Along skirting boards a robot sweeps dirt toward its mouth with a turning brush, which must reach at least 68 mm from its axis. The part wanted is the body that carries three nylon bristle tufts, 76 mm in reach, with round roots 2 mm across and 7 mm long. Heights are above the floor. The shaft comes down to 8.4 mm; at 14.6 it is 7.3 mm across with two flats 6 mm apart, and from there it narrows by 0.6 degrees a side, to 7.17 and 5.87 mm at its end. The end takes a 2.9 mm screw with a head 5.5 mm wide. The robot's underside forms a dish over it, at 15 mm out to 14 mm radius, falling to 10 mm at about 30 mm radius. It turns at 327 rpm, and jams at 0.15 N m. It hits chair legs all day, and owners replace it themselves. Allow for 500,000 a year.

Chair legs decide the material. Arms of TPU give way and spring back, where a hard plastic would crack or mark furniture. The body is moulded over the three tufts, so no glue is needed.

Each arm is 5.2 mm wide and 3.8 high, and runs 7.5 mm beside the radius. From 13 mm out it slopes down by 10 degrees, so that a free tuft would end about 6 mm below the floor. The floor bends it, and the tips stay pressed down as they wear. The arms end at 24.5 mm and hold 7 mm of each root.

The hub's socket has 0.04 mm of play on the shaft and its flats, which pass the torque. At the jam of 0.15 N m the two flats, each 4.2 mm wide and 6.2 mm long, press on the socket with about 8 MPa at their edges. A soft TPU of 85 Shore A could let the shaft slip round, so the grade must be a hard one, about 55 Shore D, in which the arms still bend. One screw clamps a web 2.2 mm thick against the shaft's end. Its head lies in a recess, clear of the floor. A ring groove in the hub's top keeps the walls near 3 mm instead of one thick lump. Only where the three arms cross the groove do they fill it, up to 7.3 mm above the floor; the plastic there is 5.3 mm thick, and sets the cooling time.

CAD program (CadQuery, mm):

```python
"""Side brush."""

import math
import cadquery as cq

FINE = 0.6
BIG_HOLE = 3.2
BRUSH_ARM = 24.5
ARM_SIDE = -7.5
ARM_Z = 5.4
TUFT_D = 2
ARM_KNEE, RAKE = 13, 10  # each arm slopes down from its knee; a free tuft would end 6 below the floor
SHAFT_END = 7.3
SHAFT_FLATS = 6


def tan(degrees):
    return math.tan(math.radians(degrees))


def arm_z(x):
    return ARM_Z - max(x - ARM_KNEE, 0) * tan(RAKE)


def along_arm(section, x0, x1):
    """A section about an arm's middle line, drawn along it from x0 to x1."""
    start = section.moved(cq.Plane.YZ(origin=(x0, ARM_SIDE, arm_z(x0))).location)
    solid = cq.Solid.extrudeLinear(start, cq.Vector(x1 - x0, 0, arm_z(x1) - arm_z(x0)))
    return cq.Workplane(obj=solid)


# hub
brush = (
    cq.Workplane("YZ")
    .polyline([(0, 6.2), (3.3, 6.2), (3.5, 2), (11.8, 2), (12.5, ARM_Z), (12.3, 7.5), (6.8, 8), (6.6, 14.6), (0, 14.6)])
    .close()
    .revolve(360, (0, 0), (0, 1))
)
brush = brush.edges(cq.selectors.RadiusNthSelector(-2)).fillet(2)
brush = brush.faces("<Z").edges(cq.selectors.RadiusNthSelector(-1)).fillet(1)
groove = (
    cq.Workplane("YZ")
    .polyline([(6.8, 8.1), (6.9, 4.2), (9.9, 4.2), (10.1, 8.1)])
    .close()
    .revolve(360, (0, 0), (0, 1))
)
brush = brush.cut(groove)

# arms and their tuft holes
sleeve = (
    cq.Sketch()
    .polygon([(-2.6, 0), (-2.4, -1.9), (2.4, -1.9), (2.6, 0), (2.4, 1.9), (-2.4, 1.9), (-2.6, 0)])
    .vertices("<Y or >Y")
    .fillet(1)
    .reset()
    .faces()
    .val()
)
tuft = cq.Sketch().circle(TUFT_D / 2).faces().val()
level = along_arm(sleeve, 4, ARM_KNEE)
raked = along_arm(sleeve, ARM_KNEE, BRUSH_ARM)
tuft_hole = along_arm(tuft, BRUSH_ARM - 7, BRUSH_ARM + 1)
for a in (0, 120, 240):
    brush = brush.union(level.rotate((0, 0, 0), (0, 0, 1), a))
    brush = brush.union(raked.rotate((0, 0, 0), (0, 0, 1), a))
for a in (0, 120, 240):
    brush = brush.cut(tuft_hole.rotate((0, 0, 0), (0, 0, 1), a))

# socket for the shaft's flatted end
r, y = (SHAFT_END + 0.04) / 2, (SHAFT_FLATS + 0.04) / 2
x = math.sqrt(r**2 - y**2)
socket = (
    cq.Workplane("XY", origin=(0, 0, 14.6))
    .moveTo(-x, -y)
    .lineTo(x, -y)
    .threePointArc((r, 0), (x, y))
    .lineTo(-x, y)
    .threePointArc((-r, 0), (-x, -y))
    .close()
    .extrude(8.4 - 14.6, taper=FINE)
)
brush = brush.cut(socket)
brush = brush.cut(cq.Workplane("XY", origin=(0, 0, 5)).circle(BIG_HOLE / 2).extrude(4))

result = brush
```
